Each powered door of the robot has an outer skin, and behind it this panel, which takes the linkage's pins. Left and right doors are mirror images; there are two of each, so 12,000 panels a year.

For a right-hand door, measure x from the robot's middle, y forward from its axle, z from mid-height of the panel. The links' inner faces are 309 apart. A driven 6 mm pin enters from the top at (30, 241), and guide pins enter from top and bottom at (153, 214). All run in plastic bushes, 8 outside, with 1 mm flanges.

The skin's screw bosses end at (35, 252) and (135, 241), z = ±80, for 4.2 mm screws from the cabin side. Two upright ribs of the skin, at x = 5 and 165, end on the panel's face and are glued to it, which makes the door a closed box. The cabin's mouth lies behind, with its front at y = 229, rounded in plan. The doors meet at x = 0, with a soft seal between them. A hand may hang on the open door with 100 N. UV-C light inside.

Making it symmetrical about mid-height is worth a lot: turned over, the same moulding fits the mirrored door, and one tool serves all four. The price is one pin hole at the lower end that stays unused.

It is a shallow dish, 19 mm deep where the doors meet and about 30 near its outer end, open toward the cabin. The face is 2.5 mm, and the flanges, which carry the pins, are 3. The height of 305.8 leaves 309 − 305.8 − 2 = 1.2 mm of end play with the bushes' flanges. The rear lips follow the cabin's mouth, 1 mm ahead of it. The closing flange stands 2.8 mm from the middle and gives the seal a flat face.

Four screw wells reach forward to the skin's bosses, with a 1.5 mm radius at their roots. The tool opens front to back, so the cross holes for the bushes are drilled in a jig, which also keeps them in line. The material is ASA because of the lamp.

The part in build123d (millimetres):

```python
"""Inner door panel. The same at top and bottom, so that one moulding serves all four leaves.

Drawn for a right-hand door. Here y runs to the rear, so what lies ahead of the axle has a negative y.
"""

import math
from build123d import *

FULLNESS = 3.8  # exponent of the plan's superellipse
THIN_WALL = 2.5
DRAFT = 0.6
CORNER_R, WELL_FLOOR_R = 1.5, 0.6  # inside corners of mouldings; a well's floor stays flat under the screw's head
MOUTH_PLAN = (184, 229, 229)
CRANK_PIN = Vector(30, -241)
GUIDE_PIN = Vector(153, -214)
LINK_T = 3
PIN_D = 6
PANEL_PLAN, PANEL_END_Y, PANEL_H = (207, 249, 249), -198, 305.8  # 1.2 of end play between the links
PANEL_LIP_PLAN = tuple(size + 1 for size in MOUTH_PLAN)  # pushed in, the lips meet the liner's mouth
SEAL_X = 2.8
SEAL_Y = -241
PANEL_SEATS = [(x, y, z) for x, y in ((35, -252), (135, -241)) for z in (-80, 80)]
FAR = 400
X, Y, Z = Vector(1, 0, 0), Vector(0, 1, 0), Vector(0, 0, 1)
CUT, KEEP = Mode.SUBTRACT, Mode.INTERSECT


def tan(degrees):
    return math.tan(math.radians(degrees))


def facing(at, way):
    """A place whose z points the given way."""
    way = Vector(way).normalized()
    return Location(Plane(Vector(at), x_dir=X if abs(way.X) < 1e-6 else Z.cross(way), z_dir=way))


def drill(points, way, d, reach=4):
    """Holes that run the given reach to both sides of each point."""
    with Locations([facing(p, way) for p in points]):
        Cylinder(d / 2, 2 * reach, mode=CUT)


def outline(corners):
    """A face through corners (u, v) or (u, v, radius)."""
    face = Face(Wire.make_polygon([c[:2] for c in corners]))
    for u, v, radius in (c for c in corners if len(c) == 3):
        face = face.fillet_2d(radius, [face.vertices().sort_by_distance((u, v, 0))[0]])
    return face if face.normal_at().Z > 0 else -face


def prism(face, plane, start, end):
    return Solid.extrude(plane.offset(start) * face, plane.z_dir * (end - start))


def across(corners, start=-FAR, end=FAR):
    """An outline (y, z) drawn from the side and run along x."""
    return prism(outline(corners), Plane.YZ, start, end)


def taper(at, way, d, length, draft=DRAFT, start=0):
    """A drafted pin of diameter d at its start."""
    return Solid.make_cone(d / 2, d / 2 + length * tan(draft), length, Plane(Vector(at) + Vector(way) * start, z_dir=way))


def creases(solid):
    """The edges at which two faces meet at an angle."""
    normals = {}
    for face in solid.faces():
        for edge in face.edges():
            normals.setdefault(edge, []).append(face.normal_at(edge @ 0.5))
    return ShapeList(edge for edge, sides in normals.items() if sides[0].get_angle(sides[-1]) > 10)


def blend(solids):
    """Adds solids to a wall, with a radius at their roots."""
    add(solids)
    fillet(edges(Select.NEW), CORNER_R)


def well_bore(seat, way, d=9):
    bore = taper(seat, way, d, 60, start=THIN_WALL)
    return bore.fillet(WELL_FLOOR_R, bore.edges().filter_by(GeomType.CIRCLE).sort_by(SortBy.RADIUS)[:1])


def plan_point(degrees, half, front, rear):
    c, s = math.cos(math.radians(degrees)), math.sin(math.radians(degrees))
    reach = (abs(c) ** FULLNESS + abs(s) ** FULLNESS) ** (-1 / FULLNESS)
    return Vector(half * c * reach, (rear if s > 0 else front) * s * reach)


def plan(half, front, rear):
    """The body's rounded plan."""
    return Face(Wire([Edge.make_spline([plan_point(-90 + 11.25 * k, half, front, rear) for k in range(32)], periodic=True, parameters=list(range(33)))]))


def slab(sizes, z0, z1):
    return prism(plan(*sizes), Plane.XY, z0, z1)


CLOSING_FACE = Plane((SEAL_X, SEAL_Y, 0), x_dir=Y.rotate(Axis.Z, DRAFT), z_dir=-X.rotate(Axis.Z, DRAFT))


def panel_half_height(y):
    return PANEL_H / 2 + (y - GUIDE_PIN.Y) * tan(DRAFT)


def panel_wedge(inset):
    rows = [(y, panel_half_height(y) - inset) for y in (-260, PANEL_END_Y + inset)]
    return across([*((y, -z) for y, z in rows), *rows[::-1]], 0).split(CLOSING_FACE.offset(-inset), Keep.BOTTOM)


def panel_face(inset):
    return slab([size - inset for size in PANEL_PLAN], -FAR, FAR)


drilled = True

with BuildPart() as panel:
    add(panel_wedge(0))
    add(panel_face(0), mode=KEEP)
    add(slab(PANEL_LIP_PLAN, -FAR, FAR), mode=CUT)
    pocket = panel_wedge(LINK_T) & panel_face(THIN_WALL)
    add(pocket.fillet(CORNER_R, [edge for edge in creases(pocket) if edge.center().Y < PANEL_END_Y]), mode=CUT)
    blend([taper(seat, Y, 13.6, 20) - panel_face(THIN_WALL / 2) for seat in PANEL_SEATS])
    add([well_bore(seat, Y) for seat in PANEL_SEATS], mode=CUT)
    drill(PANEL_SEATS, Y, 4.5)
    if drilled:
        drill([CRANK_PIN, GUIDE_PIN], Z, PIN_D + 2, PANEL_H)

result = panel.part
```
